Four outlets, one for each channel, send cell suspension into open vials at 0.4 to 0.7 mL/s; they belong to a tube set that arrives sterile and is thrown away after a batch, and 240 are needed to equip a year's machines. Each sits in a 1.9 mm hole that leans 20° from upright through a plastic bar 14 mm high, and above the bar a soft tube of 1.6 mm bore needs 7 mm of length to grip, with a 2.5 mm wide tie round it. The vials pass with their 9.4 mm mouths 44 mm below the bar's mid-height: the outlet must clear them by at least 8 mm, yet both the slanted jet and a drip that falls straight down must land in the mouth.

A straight piece of 316L hypodermic tube does the whole job, sawn to 52 mm. This steel suits contact with the cells, and tube of this size is sold ready drawn.

Measured along the hole from the bar's mid-height, 36 mm points down. At 20° that is 33.8 mm of height, so the tip ends 10 mm above the vials. Over that gap jet and drip part by 10.2 x tan 20° = 3.7 mm, which fits the 9.4 mm mouth. The other 16 mm points up and leaves 8.5 mm above the bar, enough for the tube and its tie.

The outside is 1.8 mm, which stretches the 1.6 mm tube by an eighth and leaves 0.05 mm all round in the bar for glue. The bore is 1.2 mm; at 0.7 mL/s the liquid leaves at 700 / 1.13 = 620 mm/s. Both ends are polished blunt, so they cut neither the tube nor a glove.

CAD program (FreeCAD, mm):

```python
"""Needle."""

import FreeCAD as App
import Part
from FreeCAD import Vector

NEEDLE_D = 1.8
NEEDLE_BORE = 1.2
NEEDLE_ENDS = (-36, 16)

d = NEEDLE_D
hole = NEEDLE_BORE
z = NEEDLE_ENDS

base = Vector(0, 0, z[0])
length = z[1] - z[0]
needle = Part.makeCylinder(d / 2, length, base)
bore = Part.makeCylinder(hole / 2, length, base)

result = needle.cut(bore)
Part.show(result)
```
